The front rail of a welding robot's floor track needs a straight seat on a welded beam.

Requirements:
- The beam is hollow section, 120 wide with 10 mm corner radii, wall 5, in sections of 2,400.
- The rail is a size 35 profile rail with a 34 wide foot. Its M8 screws stand at 80 pitch and reach 13 below the foot.
- Rails are 2,400 long and bridge the joints between sections, so the screw pitch must run on unbroken from one section to the next.
- A runner block presses with up to 9 kN.
- The seat must be true after the section has been welded.
- 72 pieces a year.

An M8 screw would find only four turns of thread in the beam's 5 mm wall, and the wall isn't flat enough for a rail. A strip of S235 flat bar, sawn to 2,400 and welded on top, solves both.

It is 18 mm thick as finished, so the screws' 13 mm of reach stays inside it. Its width of 50 leaves 8 mm beside the rail's foot on each side, and 25 mm of flat beam outside the strip for the fillet welds.

Thirty M8 threads run down the middle at 80 pitch. The first and last stand 40 from the ends, half a pitch, so the row continues across a joint and a rail can lie over it. The seat is faced and the threads are made after welding, which takes out the distortion.

CAD program (CadQuery, mm):

```python
"""Rail strip. Seat of the front rail, milled and tapped after welding."""

import cadquery as cq

RAIL_PITCH = 80  # ISO 12090-1 profile rail, size 35
RAIL_SCREW = 8
SECTION_L = 2400
STRIP_T = 18
RAIL_STRIP_W = 50

result = (
    cq.Workplane("XY")
    .box(SECTION_L, RAIL_STRIP_W, STRIP_T)
    .faces(">Z")
    .workplane(origin=(0, 0, 0))
    .rarray(RAIL_PITCH, 1, round(SECTION_L / RAIL_PITCH), 1)
    .hole(RAIL_SCREW)
)
```
